We need a top cover for the potted motor housing of a submerged aquarium pump, 100,000 a year. It hides the resin and holds the mains cord upright while the resin cures. It stays on for good.

Take the housing's top edge as zero, with x to the right and y to the back from the body's centre. The housing is ABS, 56 × 31 mm outside, with bowed sides of radius 40 and corners of radius 3. A tongue 2.5 mm high stands on its edge, 0.6 mm in from the outside. Resin reaches 1.5 mm up.

The cord leaves straight up at x 18.5, y 6.5. It wears a straight grommet for a 13 mm hole, with a neck 13.2 mm wide and 2 mm long. The grommet's 15 mm rim bears upward against the underside of the cover, 5.9 mm above zero, and its tail dips into the wet resin. Please stay within 12 mm of height.

The lid only has to close, hold the cord and stay put, so it is a plain cap bonded over the tongue. Flame-retardant ABS matches the housing, and one adhesive suits both sides. The inside leaves 0.1 mm for the bond all round.

The ceiling is 1.6 mm thick and sits 5.9 mm above the edge, where the grommet's rim bears. The 13 mm hole squeezes the neck by 0.2 mm. It passes through a raised rim 1 mm high, which makes it 2.6 mm deep, so the neck ends 0.6 mm below the rim's top.

The outside overhangs the housing by 0.8 mm, so small differences between the two mouldings don't show as a step. The top edge is rounded by 2 mm, and a low dome 1.5 mm high sits beside the cord.

With 2° of draft outside, 0.8° inside and nothing undercut, a simple two-plate mould makes it.

The part in CadQuery (millimetres):

```python
"""Lid."""

import math

import cadquery as cq

WIDTH, DEPTH, SIDE_R, CORNER_R = 56, 31, 40, 3
LID_H = 7.5
WALL = 1.6
DRAFT = 0.8
RUN = 0.2
LID_OVER, LID_EDGE_R, LID_DRAFT = 0.8, 2, 2
CORD_AT, OPENING_D, RIM_D, RIM_H, RIM_BLEND = (18.5, 6.5), 13, 15, 1, 1
DOME_AT, DOME_D, DOME_H = (8, -1), 13.5, 1.5
TONGUE_IN = 0.6
GLUE = 0.1


def plan(inset):
    """The body's outline, moved in by inset."""
    side = WIDTH / 2 - inset
    y = DEPTH / 2 - inset
    x = math.sqrt((SIDE_R - inset) ** 2 - y ** 2) - (SIDE_R - WIDTH / 2)
    return (
        cq.Sketch()
        .segment((-x, -y), (x, -y))
        .arc((x, -y), (side, 0), (x, y))
        .segment((x, y), (-x, y))
        .arc((-x, y), (-side, 0), (-x, -y))
        .assemble()
        .vertices()
        .fillet(CORNER_R - inset)
    )


def dome(wall=0):
    """The low dome of the lid, or with wall the hollow under it."""
    radius = (DOME_D ** 2 / 4 + DOME_H ** 2) / (2 * DOME_H)
    ball = cq.Workplane(origin=(*DOME_AT, LID_H + DOME_H - radius)).sphere(radius - wall)
    above = cq.Workplane(origin=(*DOME_AT, LID_H - wall - WALL / 4)).box(
        2 * radius, 2 * radius, 2 * radius, centered=(True, True, False)
    )
    return ball.intersect(above)


lid = (
    cq.Workplane()
    .placeSketch(plan(-LID_OVER))
    .extrude(LID_H, taper=LID_DRAFT)
    .faces(">Z")
    .edges()
    .fillet(LID_EDGE_R)
)

# rim round the cord's opening
foot, top = (RIM_D / 2 + RIM_BLEND, LID_H - RUN), (RIM_D / 2 - RUN, LID_H + RIM_H)
rim = (
    cq.Workplane("XZ", origin=(*CORD_AT, 0))
    .moveTo(*top)
    .lineTo(0, top[1])
    .lineTo(0, LID_H - WALL)
    .lineTo(foot[0] + RUN, LID_H - WALL)
    .lineTo(*foot)
    .radiusArc(top, 3 * RIM_BLEND)
    .close()
    .revolve(360, (0, 0, 0), (0, 1, 0))
)

cavity = (
    cq.Workplane()
    .placeSketch(plan(TONGUE_IN - GLUE))
    .extrude(LID_H - WALL, taper=DRAFT)
    .faces(">Z")
    .edges()
    .fillet(WALL / 3)
)

opening = cq.Workplane(origin=(*CORD_AT, 0)).circle(OPENING_D / 2).extrude(2 * LID_H)

result = lid.union(rim).union(dome()).cut(cavity).cut(dome(WALL)).cut(opening)
```
